- Where a servo's lead leaves its metal case, this part keeps grit out, grips the wires and saves them from the edge.
- Four wires, each 1.3 mm, lie side by side.
- The case wall is 1.3 thick, with a notch 6.4 wide and 3.4 high. The notch is open below until the rim of the bottom cover closes it. That cover is a tray: its wall runs on downward, flush with the case's outside and 1.3 thick under the middle of the notch, with free room behind it.
- It is put in from below with the lead already threaded, and must then stay put when the lead is pulled either way.
- Outside, up to 6 mm may stand out from the wall; inside, 1.5 mm is free.
- The lead is bent up and down and sideways in use.
- Oil, grease and outdoor weather.
- Quantity: 1,500 a year, with little money for tools.

Sealing and gripping both come from squeeze, so I mould the neck larger than its notch: 6.7 x 3.85 mm against 6.4 x 3.4. Round the wires that compresses the rubber by 14% in height and 20% in width. NBR stands the oil and grease; sun and ozone age it, so its life outdoors is to be tested.

The wires' way is a flat slot, 5.2 x 1.4, the width of four wires. It opens to 1.7 high at the mouth, so that the lead can start its bend inside the rubber.

A flange of 7.2 x 4.2 outside and a collar of 7 x 4.8 inside trap the wall between them, against a pull from either side. The collar is 0.9 thick to suit the free 1.5. The outer sleeve tapers over 4.5 mm, so it is softest at its end.

One simple mould parts along the lead, with a blade to form the slot.

The model, in build123d:

```python
"""Grommet. x = 0 is the case's end face; the lead leaves toward -X."""

from build123d import *

ROOM = (1.3, 1.95)
GROMMET_FLANGE, GROMMET_FLANGE_T, GROMMET_OUT = (7.2, 4.2), 1.3, 4.5
GROMMET_ROOT, GROMMET_TIP, GROMMET_R, GROMMET_EDGE_R = (6.8, 3.8), (6.4, 3.3), 0.65, 0.45
GROMMET_MOUTH = (5.2, 1.7)  # a lip thick enough for the rubber to fill
GROMMET_NECK = (6.7, 3.85)
GROMMET_COLLAR = (7, 4.8)
GROMMET_COLLAR_T = 0.9
WIRE_WAY = (5.2, 1.4)


def across(x):
    return Plane.YZ.offset(x)


def wire_way():
    """The way through the grommet: the notch squeezes it on to the lead, and it flares toward the mouth."""
    with BuildPart() as way:
        for x, size in ((-GROMMET_OUT, GROMMET_MOUTH), (0, WIRE_WAY), (ROOM[0] + GROMMET_COLLAR_T, WIRE_WAY)):
            with BuildSketch(across(x)):
                RectangleRounded(*size, GROMMET_R)
        loft(ruled=True)
    return way.part


with BuildPart() as grommet:
    with BuildSketch(across(0)):
        RectangleRounded(*GROMMET_FLANGE, GROMMET_R)
    extrude(amount=-GROMMET_FLANGE_T)
    fillet(grommet.edges().group_by(Axis.X)[0], GROMMET_EDGE_R)
    for x, size in ((-GROMMET_OUT, GROMMET_TIP), (0, GROMMET_ROOT)):
        with BuildSketch(across(x)):
            RectangleRounded(*size, GROMMET_R)
    loft()
    # Neck, drawn as moulded, larger than its notch, and collar behind the wall
    with BuildSketch(across(0)):
        Rectangle(*GROMMET_NECK)
    extrude(amount=ROOM[0])
    with BuildSketch(across(ROOM[0])):
        RectangleRounded(*GROMMET_COLLAR, GROMMET_R)
    extrude(amount=GROMMET_COLLAR_T)
    add(wire_way(), mode=Mode.SUBTRACT)

result = grommet.part
```
